- Holds the pivot pin of a sprung drive-wheel arm under the steel floor of an indoor carrier. 400 a year.
- Datum: the pin's axis, level and across the carrier, 46 mm above the ground. The chassis floor's flat underside is 46 mm above the axis, and the fork is welded to it.
- The pin is 12 mm. The arm's bearing is 57.2 mm long over its flanges and needs 0.5 to 1 mm of end play.
- An opening in the chassis floor begins 37 mm inboard of the bearing's middle.
- Nothing may hang lower than 21 mm under the axis.
- Loads from a wheel at its limit of sideways grip: on each eye 300 N fore and aft and up to 340 N up or down, opposed on the two eyes, and 132 N along the pin against either side.
- Both eyes must line up after welding.

The pin needs support on both sides of the bearing, so the piece is a channel with its web against the chassis floor. It is laser-cut from 4 mm S235, which welds readily to the floor, and folded twice. The legs stand 58 mm apart, which leaves the bearing 0.8 mm of end play.

The push along the pin is the hardest load, as it bends one leg flatwise. At the web, a leg 36 mm wide sees 132 x 42 / 96 = 58 MPa. The fore-and-aft load adds 300 x 42 / 864 = 15 MPa. Both are far below the yield of 235 MPa.

The outside width of 66 mm keeps the fork 4 mm clear of the floor's opening. The legs end 18 mm under the axis, with their corners rounded to 12 mm, so 12 mm of steel remains below each hole. Welding would pull separately finished eyes out of line, so both are drilled and reamed together afterwards.

The model, in build123d:

```python
"""Pivot fork."""

from functools import cache
from math import radians, tan
from build123d import *

lug = 4
pad = 6
caster_h = 86
base_z = caster_h + pad
pivot_z = 46
pin_d = 12
fork_gap, fork_w = 58, 36


def band(points, t, r, plane=Plane.XY):
    """The section of a sheet t thick along a middle line, bent to the inside radius r at each corner."""
    points = [Vector(p) for p in points]
    ways = [(b - a).normalized() for a, b in zip(points, points[1:])]
    left = [Vector(-w.Y, w.X) for w in ways]
    with BuildSketch(plane) as section:
        with BuildLine():
            for off in (t / 2, -t / 2):
                last = points[0] + left[0] * off
                for p, a, b, m, n in zip(points[1:], ways, ways[1:], left, left[1:]):
                    reach = (r + t / 2) * tan(radians(a.get_angle(b)) / 2)
                    Line(last, start := p - a * reach + m * off)
                    TangentArc(start, last := p + b * reach + n * off, tangent=a)
                Line(last, points[-1] + left[-1] * off)
            for p, n in ((points[0], left[0]), (points[-1], left[-1])):
                Line(p + n * t / 2, p - n * t / 2)
        make_face()
    return section.sketch


def holes(points, d, plane=Plane.XY, depth=1000):
    """Round holes, depth to each side of the plane."""
    with BuildSketch(plane) as circles:
        with Locations(*points):
            Circle(d / 2)
    extrude(circles.sketch, depth, both=True, mode=Mode.SUBTRACT)


@cache
def make_pivot_fork():
    """About the pivot's axis, which is x."""
    x, top = (fork_gap + lug) / 2, base_z - pivot_z - lug / 2
    with BuildPart() as fork:
        extrude(band([(-x, -fork_w / 2), (-x, top), (x, top), (x, -fork_w / 2)], lug, lug, Plane.XZ), fork_w / 2, both=True)
        fillet(fork.edges().filter_by(Axis.X).group_by(Axis.Z)[0], 12)
        holes([(0, 0)], pin_d, Plane.YZ)
    return fork.part


result = make_pivot_fork()
```
